The level head of a lifting arm hangs on two horizontal pivot pins. One side piece is needed for each side of the head. Positions are (forward, up) from the upper pin's axis.

- Hold 30 mm pins at (0, 0) and (0, -140), in line with the same pins in the opposite side.
- The inner face stands 87 mm from the head's middle.
- A cross web, 20 mm thick, meets the inner face from 62 to 82 mm forward and from -76 to 80 mm up. A brake shelf joins one side's outer face at (28 to 82, 1 to 13).
- Each pin loads the piece with up to 14 kN, in changing directions.
- A stop bracket lies on the outer face, held by M8 screws at (-18, 57) and (24, 57).
- An M6 screw passes at (77, -66) into the web's edge.
- Indoor workshop; 120 a year.

This is a flat load path from two pins to a web, so a plate does it. I laser-cut it from 10 mm S355, which welds readily to the web.

At 14 kN the pin presses on 30 x 10 mm, or 47 MPa. Round lobes leave 27 mm of plate beside each bore, and 14 kN over 2 x 27 x 10 mm is 26 MPa. From the lobes the outline runs forward to the web's front face, so the web meets the plate over its full thickness.

The two pin holes are bored only after both sides are welded to the web. Welding would otherwise pull them out of line, and the pins would bind. The M8 holes are tapped straight into the plate, whose 10 mm gives more than one diameter of thread, so no nuts are needed inside the head.

The plate has no vent hole. The head is open behind the web, so there is nothing to vent, and no screw or hose would use the hole.

CAD program (CadQuery, mm):

```python
"""Head cheek."""

import math
import cadquery as cq

LINK_GAP = 140
CLEAR = {4: 4.5, 5: 5.5, 6: 6.6, 8: 9, 10: 11, 12: 13.5, 16: 18}
PIN_D = 30
CHEEK_T = 10
CHEEK_TOP = 92
WEB_X = 62
WEB_T = 20
WEB_TOP = 80
BRIDGE_SCREWS = [(-18, 57), (24, 57)]
NUB = (77, -66)


def polar(r, degrees):
    return r * math.cos(math.radians(degrees)), r * math.sin(math.radians(degrees))


def belt(circles):
    """An outline drawn anticlockwise round (x, y, radius): hollow where the radius is negative, sharp where it is 0."""
    normals = [math.degrees(math.atan2(b[1] - a[1], b[0] - a[0]) - math.acos((a[2] - b[2]) / math.dist(a[:2], b[:2])))
               for a, b in zip(circles, circles[1:] + circles[:1])]
    turns = []
    for (x, y, r), into, out in zip(circles, normals[-1:] + normals[:-1], normals):
        sweep = (out - into) % 360 if r > 0 else -((into - out) % 360)
        points = []
        for k in range(3):
            dx, dy = polar(r, into + sweep * k / 2)
            points.append((x + dx, y + dy))
        turns.append((r, *points))

    outline = cq.Workplane("XY").moveTo(*turns[0][1])
    for i, (r, a, mid, b) in enumerate(turns):
        if i > 0:
            outline = outline.lineTo(*a)
        if r:
            outline = outline.threePointArc(mid, b)
    return outline.close()


def make_head_cheek():
    front = WEB_X + WEB_T
    cheek = belt([(0, -LINK_GAP, 42), (NUB[0], NUB[1] - 4, 12), (front + 4, NUB[1] + 18, -4), (front - 6, WEB_TOP - 2, 6),
                  (58, CHEEK_TOP - 8, 8), (-10, CHEEK_TOP - 12, 12), (-2, 0, 40)]).extrude(CHEEK_T)
    holes = (
        cq.Workplane("XY")
        .pushPoints([(0, 0), (0, -LINK_GAP)]).circle(PIN_D / 2).extrude(CHEEK_T)
        .pushPoints(BRIDGE_SCREWS).circle(8 / 2).extrude(CHEEK_T)
        .pushPoints([NUB]).circle(CLEAR[6] / 2).extrude(CHEEK_T)
    )
    return cheek.cut(holes)


result = make_head_cheek()
```
